- Locates the lift-out liquid tank of a spraying drone on one of its three weighing points.
- Below: a rubber pad, 22 × 16 mm with 3 mm corners, standing 12 mm high when free, on a load cell. The tank must bear on the pad, not on the cell.
- Above: the tank's HDPE underside, flat at the two rear points. At the front point the flat ends 4.1 mm ahead of the pad's middle, measured across its short side, and the underside then curls up at a 10 mm radius. In service it sits 9.5 to 9.9 mm over the cell's top and slopes up to 3.1° across the pad's short side.
- Load: the full tank puts about 110 to 210 N straight down on a pad, depending on its place. This part takes only the sideways share, up to about 50 N.
- The tank is lowered in by hand, often by someone who can't see the pads.
- Pesticide, fertiliser and wash water run over it.
- 120,000 a year.

The pad has to carry the weight, so the seat is an open frame and not a cup: the pad passes through it and touches the tank itself. I mould it in HDPE because it is then welded to the HDPE underside, with no holes in the tank.

The frame is 6.5 mm deep. Under a tank held 9.5 mm above the cell that leaves 3 mm, or about 2.4 mm at the low edge of the slope, so the cell reads only what comes through the pad.

The opening is 23.4 × 17.4 mm at the mouth and closes at 5° a side to just over the pad's 22 × 16 mm at the tank, even at the front point, where the walls reach 0.8 mm higher inside. The flare gives 0.7 mm of lead a side; beyond that, a tank lowered blind has to be felt into place. It also takes up the 3.1° slope, which shifts the pad by only 0.35 mm over the depth. Walls of 2 to 4 mm are ample for 50 N, and the wide end is the weld face.

The front point has a version of its own. The seat reaches 11 mm ahead of the pad's middle, where the tank's flat ends at 4.1 mm. With a flat weld face its front long wall would stand 0.8 to 2.7 mm off the tank and couldn't be welded, and the short walls would gape by up to 0.8 mm over the last 4 mm before it. So the weld face of all three walls is carried up from the 4.1 mm line forward, by 0.8 mm at the long wall's inner face and 2.7 mm at its outer face, to follow the tank's 10 mm radius. The tool that heats this face for welding needs the same curve. Each tank takes one front seat and two rear ones, so 40,000 and 80,000 a year. The program draws the front seat; with FRONT set to False it draws the rear one, whose weld face is flat.

The model, in build123d:

```python
"""Tank seat. Welded under the tank; it drops over a load cell's pad, and keeps the tank clear of the drone's frame. Drawn upside down: the weld face is at z = 0, and the mouth at z = 6.5. The drone's nose is toward -y."""

from math import acos, sin, tan
from build123d import *

PAD = (22, 16, 3)
FRONT = True  # the front point's seat; False for the two rear ones
FLAT_END, TANK_R = 4.14, 10  # at the front point the tank's flat ends so far ahead of the pad's middle, and curls up at this radius
CUT = Mode.SUBTRACT
X, Y, Z = Vector(1, 0, 0), Vector(0, 1, 0), Vector(0, 0, 1)


def rounded_path(corners, radii, closed=True):
    """Lines through the corners, joined by arcs."""
    ends, edges = [], []
    for k, (corner, radius) in enumerate(zip(corners, radii)):
        if not radius:
            ends.append((corner, None, corner))
            continue
        back, on = (corners[k - 1] - corner).normalized(), (corners[(k + 1) % len(corners)] - corner).normalized()
        half = acos(back.dot(on)) / 2
        ends.append((corner + back * (radius / tan(half)), corner + (back + on).normalized() * (radius / sin(half) - radius), corner + on * (radius / tan(half))))
    for k, (start, middle, stop) in enumerate(ends):
        if (closed or k) and (start - ends[k - 1][2]).length > 1e-6:
            edges.append(Edge.make_line(ends[k - 1][2], start))
        if middle is not None:
            edges.append(Edge.make_three_point_arc(start, middle, stop))
    return Wire(edges)


def sketch(points):
    """A face in the XY plane through corners (x, y) or (x, y, radius)."""
    if sum(a[0] * b[1] - b[0] * a[1] for a, b in zip(points, [*points[1:], points[0]])) < 0:
        points = points[::-1]
    return Face(rounded_path([Vector(*p[:2]) for p in points], [p[2] if len(p) > 2 else 0 for p in points]))


def oblong(width, height, radius=0, x=0, y=0):
    return [(x + i * width / 2, y + j * height / 2, radius) for i, j in ((-1, -1), (1, -1), (1, 1), (-1, 1))]


def prism(points, start, stop, draft=0, along="z", at=Location()):
    """The outline drawn from start to stop, narrowing by the draft. Its corners are (x, y) along z, (x, z) along y and (y, z) along x."""
    first, second, axis = {"z": (X, Y, Z), "y": (X, Z, Y), "x": (Y, Z, X)}[along]
    plane = Plane(axis * start, x_dir=first, z_dir=axis * (stop - start))
    face, rise = sketch([(p[0], p[1] * round(plane.y_dir.dot(second)), *p[2:]) for p in points]), Z * abs(stop - start)
    return at * plane.location * (Solid.extrude_taper(face, rise, draft) if draft else Solid.extrude(face, rise))


def pad(*sizes, mode=Mode.ADD, **how):
    add(prism(*sizes, **how), mode=mode)


def pocket(*sizes, **how):
    add(prism(*sizes, **how), mode=CUT)


length, width, radius = PAD
top = -3 if FRONT else 0
with BuildPart() as part:
    pad(oblong(length + 8, width + 6, radius + 3), top, 6.5, 2)
    if FRONT:  # the weld face follows the tank's underside
        pocket([(20, 0), (-FLAT_END - TANK_R, 0, TANK_R), (-FLAT_END - TANK_R, -20), (20, -20)], -20, 20, along="x")
    pocket(oblong(length + 1.4, width + 1.4, radius + 0.7), 6.5, top, 5)

result = part.part
```
